- Carries a track's sprocket and brings it the torque of a hollow-shaft reducer.
- Datum: the track's middle, on the shaft's axis.
- Sprocket hub: bore 25, 76 mm long, centred on the datum.
- Two bearing units, bore 25, have their centres 62 mm either side. Their inner rings end 81.8 mm out.
- The reducer's hub has a 25 H8 bore, is 92 mm long and is centred 177 mm inboard. An M12 bolt and a large washer must draw it onto the shaft.
- Keys at both hubs are 8 x 7 to DIN 6885.
- Peak torque 115 N m; the track then pulls with 1,445 N at the datum. The reducer's torque reaction pushes the shaft with 1,150 N, 137.5 mm inboard, at worst against that pull.
- 200 a year, outdoors.

All three neighbours have 25 mm bores, so the shaft is one diameter, ground to 24.98 mm, with a single 32 mm collar. The collar fills the 49.2 mm between the inner bearing ring and the reducer's hub and locates both.

C45, turned with milled keyways, is strong enough. At the sprocket the track's pull bends it by 1,445 x 0.124 / 4 = 45 N m, and the reducer's reaction adds at most 1,150 x 0.0755 / 2 = 43 N m. That is 57 MPa; with 38 MPa of torsion it makes about 87 MPa combined, before the keyways' notch effect.

The keyways are 50 mm long and 4 mm deep, cut 7.97 mm wide to grip the keys. On 42 x 3 mm of flank, 9.2 kN presses with 73 MPa.

The inboard end is tapped M12, 24 mm deep, and stops 1 mm inside the reducer's hub, so the washer pulls on the hub and not on the shaft's end. The whole shaft is 304 mm long.

The part in build123d (millimetres):

```python
"""Drive shaft."""

import math
from build123d import *

GAUGE = 690  # between the tracks' middles
LEAD_IN = 1
AXLE_BOLT = 12
AXLE_TAP, AXLE_DRILL = 24, 28
TAP_DRILL = {3: 2.5, 5: 4.2, 6: 5, 8: 6.8, 12: 10.2}
SIDE_W = 80  # side tube 80 x 40
PLATE = 6
CHEEK_OUT = SIDE_W / 2 + PLATE
SHAFT_D, SHAFT_PLAY, SHAFT_COLLAR = 25, 0.02, 32
KEY_W = 8
KEY_H = 7
KEY_L = 50
KEY_SUNK = 4
KEY_GRIP = 0.03  # the shaft's keyways are P9
UNIT_RING = (1.7, 35.8)  # the inner ring's ends
DRIVE_X = 168
OUTPUT_W = 92
REDUCER_IN = DRIVE_X - GAUGE / 2  # from its track's middle
SHAFT_FROM, SHAFT_TO = REDUCER_IN - OUTPUT_W / 2 + 1, 82


def turned(profile):
    """The half section (r, z) of a turned piece, ready to revolve."""
    with BuildSketch(Plane.XZ) as section:
        Polygon(*profile, align=None)
    return section.sketch


def tapped_end(z, way):
    """The half section of an M12 hole in the end face at z, from the axis out to its mouth."""
    core, r = TAP_DRILL[AXLE_BOLT] / 2, AXLE_BOLT / 2
    point = core / math.tan(math.radians(70))
    return [(radius, z - way * deep) for radius, deep in ((0, AXLE_DRILL + point), (core, AXLE_DRILL), (core, AXLE_TAP), (r, AXLE_TAP), (r, 0.5), (r + 0.5, 0))]


def shaft_profile():
    """Outside of the drive shaft, from the sprocket's end to the reducer's."""
    r, collar, c = (SHAFT_D - SHAFT_PLAY) / 2, SHAFT_COLLAR / 2, LEAD_IN
    bearing, reducer = -CHEEK_OUT - UNIT_RING[1], REDUCER_IN + OUTPUT_W / 2
    return [(r - c, SHAFT_TO), (r, SHAFT_TO - c), (r, bearing), (collar - c / 2, bearing), (collar, bearing - c / 2), (collar, reducer + c / 2), (collar - c / 2, reducer), (r, reducer), (r, SHAFT_FROM + c), (r - c, SHAFT_FROM)]


section = turned([(0, SHAFT_TO), *shaft_profile(), *reversed(tapped_end(SHAFT_FROM, -1))])
with BuildPart() as shaft:
    revolve(section, Axis.Z)
    with BuildSketch(Plane.YZ.offset(SHAFT_D / 2 - KEY_SUNK)):
        with Locations((0, 0), (0, REDUCER_IN)):
            SlotOverall(KEY_L, KEY_W - KEY_GRIP, rotation=90)
    extrude(amount=KEY_H, mode=Mode.SUBTRACT)

result = shaft.part
```
